Behind the thin web of a vehicle's side rail, something must give thread to the four M12 bolts of a wheel bearing housing. The bolts stand on a 118 mm square about the axle and run parallel to it. The web leans 1.2 degrees to that square, is flat over 184 mm of height, and has a 66 mm hole for the axle. Its mid-height lies 11 mm above the axle at half the wheels and 11 mm below it at the others. There is 22 mm of depth behind the web. Skidding sideways, a wheel loads the housing with up to 3.4 kN m of tilt. Yearly need: 400.

If one pair of bolts takes the tilt over 118 mm, each pulls 3,400 / 0.118 / 2 = 14.4 kN. In 12 mm of S355 the thread shears at about 42 MPa, so plain plate is enough and no loose nuts are needed in a closed rail.

The plate is laser cut to 146 x 182 mm with 14 mm corners, so it sits on the flat of the web, clear of the rail's bends, and is welded there. Its 82 mm centre hole clears the web's axle hole.

The axle hole and bolt square are 11 mm off the plate's middle. Turned over, the same piece suits the wheels whose axle lies on the other side of the web's mid-height. The threads are drilled in a jig at 1.2 degrees, so the bolts don't bind.

The model, in CadQuery:

```python
"""Nut plate."""

import math
import cadquery as cq

SIDE_DRAFT = 1.2
TYRE_R = 381
HOUSING_BOLTS = 118
AXLE_HOLE = 62
OUTER_RAIL_Z = (290, 494)
NUT_PLATE = (146, 182)
NUT_PLATE_T = 12

RAIL_MID = sum(OUTER_RAIL_Z) / 2
NUT_PLATE_UP = (RAIL_MID - TYRE_R) / math.cos(math.radians(SIDE_DRAFT))

bolt_holes = (
    cq.Workplane("XY")
    .transformed(rotate=(-SIDE_DRAFT, 0, 0))  # parallel to the axle
    .rarray(HOUSING_BOLTS, HOUSING_BOLTS, 2, 2)
    .circle(6)
    .extrude(NUT_PLATE_T, both=True)
)

plate = (
    cq.Workplane("XY")
    .center(0, NUT_PLATE_UP)
    .rect(*NUT_PLATE)
    .extrude(NUT_PLATE_T / 2, both=True)
    .edges("|Z")
    .fillet(14)
    .faces(">Z")
    .workplane(origin=(0, 0, 0))
    .hole(AXLE_HOLE + 2 * 10)
    .cut(bolt_holes)
)

result = plate
```
